We need the housing of a double-acting air cylinder, 50,000 a year. Measure forward from the plane where the retracted piston's pad rests.

- Piston: 39.8 mm, stepped to 36 mm from 1 to 3. The pad touches from 18 to 26 mm diameter. Its seal, for a 40 mm bore, is 41.2 mm over before entry and works from 4.3 to 33.4.
- Collar: 32 mm hub from 41.5 to 47.45, then a flange to 52.45, which widens from 41.12 to 41.92 mm over its first 0.69 and carries a 1.5 mm O-ring on a 39.6 mm root. A DIN 472 ring, 42 × 1.75, retains it.
- Outside: four M5 socket screws on a 40 mm square, from either end, heads sunk; two R1/8 fittings on one side; 4 mm round switches sliding in lengthwise on all four sides.

Stops put 5 kN on the rear wall or the ring. Proof pressure is 15 bar. Room: 60 × 65 × 72 mm.

Bolt holes, switch grooves and a port rib all run lengthwise, so I extrude the section in 6063-T6 and bore it blind from the front. That leaves a rear wall with no joint to leak.

The wall is 4.5 mm thick: as a clamped plate it sees about 82 MPa from 5 kN, and a 2 mm corner radius carries that into the tube. Lobes of 6 mm radius keep about 1.4 mm outside the 9 mm counterbores. The rib gives the ports 7.4 mm of thread.

The 3 mm drillings open beside the piston's step and the collar's hub. At the front the bore is eased to 41.5 mm, so the seal passes the drilling untouched, and a 20 degree taper then closes it to 40 mm. The ring groove has 4 mm of metal ahead of it. Only 1.0 mm remains between it and each switch groove, which an endurance test must prove. Honing and hard anodising finish the running surface.

The part in CadQuery (millimetres):

```python
"""Body. z runs forward from its rear face; the retracted piston's pad rests at z = 6.3."""

import math
import cadquery as cq

BORE = 40
STROKE = 25  # +1/0
EDGE = 0.3  # broken edges
LEAD_ANGLE = 30  # of the tapers that seals pass
LEAD_SLOPE = math.tan(math.radians(LEAD_ANGLE))
SEAL_LEAD = 0.4  # a side: such a taper opens wider than the O-ring that enters it
SEAL_LEAD_L = SEAL_LEAD / LEAD_SLOPE
BODY_L = 39.5 + STROKE
BODY_W = 52  # over the lobes
SIDE_W = 48  # over the flat sides
LOBE_R = 6
LOBE_FOOT = 15.7  # where a lobe's flank leaves the side, from the middle
LOBE_TOP = 17.2  # where it meets the lobe's top
RIB_W = 15  # at its top
RIB_FOOT_W = 16
RIB_TOP = BODY_W / 2 + 5
BLEND_R = 0.5  # corners of rib and lobes
SWITCH_D = 4.2  # round grooves for 4 mm cylinder switches
SWITCH_PITCH = 25
SWITCH_CENTRE = 22.1  # from the axis
SWITCH_MOUTH = 3.4
SWITCH_LIP_R = 0.25
BOLT_PITCH = 40
BOLT_HOLE = 5.5  # ISO 273 clearance for M5
CBORE_D = 9  # for ISO 4762 M5 heads
CBORE_DEPTH = 7  # at both ends
CBORE_EDGE = 0.2
RELIEF_D = 16  # shallow arc on the rib's rear end
RELIEF_X = 35
RELIEF_DEPTH = 0.2
RECESS_D = 40
RECESS_DEPTH = 1.8
RECESS_R = 1.2
FLOOR_Z = 6.3  # a wall of 4.5
FLOOR_R = 2  # carries the blow of each stop round the corner
RUN_OUT_D = BORE + 0.4  # for the hone; the rear passage opens into it
RUN_OUT_Z = FLOOR_Z + 3
RUN_OUT_LEAD_L = (RUN_OUT_D - BORE) / 2 / LEAD_SLOPE
SEAT_D = 42  # for the collar
SEAT_PLAY = 0.08
RING_GROOVE_D = 44.5  # DIN 472 for a 42 bore
RING_GROOVE_W = 1.85
RING_EDGE = 4  # DIN 472 asks for 3.8
RING_Z = BODY_L - RING_EDGE - RING_GROOVE_W
EASED_D = 41.5  # the piston seal, 41.2 over when fitted, passes the front passage untouched
SHOULDER_L = (SEAT_D - EASED_D) / 2 / LEAD_SLOPE  # a cone: the seal's first lead-in and the collar's stop
BORE_LEAD_ANGLE = 20  # of the taper that closes the seal down to the bore
BORE_LEAD_L = (EASED_D - BORE) / 2 / math.tan(math.radians(BORE_LEAD_ANGLE))
PORT_D = 9.728
PORT_THREAD_L = 7.4  # the longest useful thread of an R1/8 fitting
PORT_DRILL = 8.6
PORT_DEPTH = 8.8  # to a flat floor
PORT_ZS = (8, BODY_L - 12.5)
PASSAGE_D = 3
BORE_LEAD_Z = PORT_ZS[1] - PASSAGE_D / 2 - 0.5  # the eased part ends here, ahead of the piston's travel
RING_T = 1.75
RING_AT = BODY_L - RING_EDGE - RING_T  # against the groove's loaded wall
COLLAR_FLOAT = 0.2  # off the body's shoulder, so that the ring always goes in
FLANGE_T = 5
COLLAR_SEAT_Z = RING_AT - FLANGE_T + (SEAL_LEAD + SEAT_PLAY / 2) / LEAD_SLOPE - COLLAR_FLOAT  # the flange's chamfer nests in the shoulder


def turned(*points):
    """A solid of revolution round z from its half section of (radius, z) points."""
    return cq.Workplane("XZ").polyline(points).close().revolve(360, (0, 0, 0), (0, 1, 0))


def off_middle(edge):
    """An upright edge's distance from the nearer of the two middle planes."""
    return min(abs(edge.Center().x), abs(edge.Center().y))


def lobed_square():
    """The square tube with a lobe on each corner, and the port rib."""
    side, top = SIDE_W / 2, BODY_W / 2
    lobe = [(side, LOBE_FOOT), (top, LOBE_TOP), (top, top), (LOBE_TOP, top), (LOBE_FOOT, side)]
    outline = (
        lobe
        + [(-y, x) for x, y in lobe]
        + [(-x, -y) for x, y in lobe]
        + [(y, -x) for x, y in lobe]
        + [(side, -RIB_FOOT_W / 2), (RIB_TOP, -RIB_W / 2), (RIB_TOP, RIB_W / 2), (side, RIB_FOOT_W / 2)]
    )
    return (
        cq.Workplane("XY").polyline(outline).close().extrude(BODY_L)
        .edges("|Z").filter(lambda e: off_middle(e) > LOBE_TOP + 0.01).fillet(LOBE_R)
        .edges("|Z").filter(lambda e: off_middle(e) < LOBE_TOP + 0.01).fillet(BLEND_R)
    )


def extrusion():
    """What the die extrudes: lobes, port rib and switch grooves."""
    ys = (SWITCH_PITCH / 2, -SWITCH_PITCH / 2)
    switch_grooves = (
        cq.Workplane("XY")
        .pushPoints([(SWITCH_CENTRE, y) for y in ys]).circle(SWITCH_D / 2).extrude(BODY_L)
        .union(
            cq.Workplane("XY")
            .pushPoints([(SWITCH_CENTRE + SWITCH_D / 2, y) for y in ys])
            .rect(SWITCH_D, SWITCH_MOUTH).extrude(BODY_L)
        )
    )
    section = lobed_square()
    for angle in (0, 90, 180, 270):
        section = section.cut(switch_grooves.rotate((0, 0, 0), (0, 0, 1), angle))
    return (
        section.edges("|Z")
        .filter(lambda e: abs(abs(off_middle(e) - SWITCH_PITCH / 2) - SWITCH_MOUTH / 2) < 0.01)
        .fillet(SWITCH_LIP_R)
    )


# recess in the rear face
recess = (
    cq.Workplane("XY").circle(RECESS_D / 2).extrude(RECESS_DEPTH)
    .faces(">Z").edges().fillet(RECESS_R)
)

# blind bore, with a rounded run-out at its floor
# front end: the piston seal's lead-in, the collar's shoulder and seat, and the ring groove
# the gasket meets the tapered edges; the groove's loaded edge stays sharp
bore = turned(
    (0, FLOOR_Z),
    (RUN_OUT_D / 2, FLOOR_Z),
    (RUN_OUT_D / 2, RUN_OUT_Z),
    (BORE / 2, RUN_OUT_Z + RUN_OUT_LEAD_L),
    (BORE / 2, BORE_LEAD_Z - BORE_LEAD_L),
    (EASED_D / 2, BORE_LEAD_Z),
    (EASED_D / 2, COLLAR_SEAT_Z - SHOULDER_L),
    (SEAT_D / 2, COLLAR_SEAT_Z),
    (SEAT_D / 2, RING_Z - SEAL_LEAD_L),
    (SEAT_D / 2 + SEAL_LEAD, RING_Z),
    (RING_GROOVE_D / 2, RING_Z),
    (RING_GROOVE_D / 2, RING_Z + RING_GROOVE_W),
    (SEAT_D / 2, RING_Z + RING_GROOVE_W),
    (SEAT_D / 2, BODY_L - SEAL_LEAD_L),
    (SEAT_D / 2 + SEAL_LEAD, BODY_L),
    (0, BODY_L),
).faces("<Z").edges().fillet(FLOOR_R)

# bolt hole with counterbores at both ends
bolt_hole = turned(
    (0, 0),
    (CBORE_D / 2 + CBORE_EDGE, 0),
    (CBORE_D / 2, CBORE_EDGE),
    (CBORE_D / 2, CBORE_DEPTH),
    (BOLT_HOLE / 2, CBORE_DEPTH),
    (BOLT_HOLE / 2, BODY_L - CBORE_DEPTH),
    (CBORE_D / 2, BODY_L - CBORE_DEPTH),
    (CBORE_D / 2, BODY_L - CBORE_EDGE),
    (CBORE_D / 2 + CBORE_EDGE, BODY_L),
    (0, BODY_L),
)

relief = cq.Workplane("XY").center(RELIEF_X, 0).circle(RELIEF_D / 2).extrude(RELIEF_DEPTH)

# tapped air port with its passage, mouth at z = 0, running to -z
port = turned(
    (0, 0),
    (0, -RIB_TOP),
    (PASSAGE_D / 2, -RIB_TOP),
    (PASSAGE_D / 2, -PORT_DEPTH),
    (PORT_DRILL / 2, -PORT_DEPTH),
    (PORT_DRILL / 2, -PORT_THREAD_L),
    (PORT_D / 2, -PORT_THREAD_L),
    (PORT_D / 2, -EDGE),
    (PORT_D / 2 + EDGE, 0),
)

body = extrusion().cut(recess).cut(bore)
for x in (-BOLT_PITCH / 2, BOLT_PITCH / 2):
    for y in (-BOLT_PITCH / 2, BOLT_PITCH / 2):
        body = body.cut(bolt_hole.translate((x, y, 0)))
body = body.cut(relief)
# air ports in the rib
for z in PORT_ZS:
    body = body.cut(port.rotate((0, 0, 0), (0, 1, 0), 90).translate((RIB_TOP, 0, z)))

result = body
```
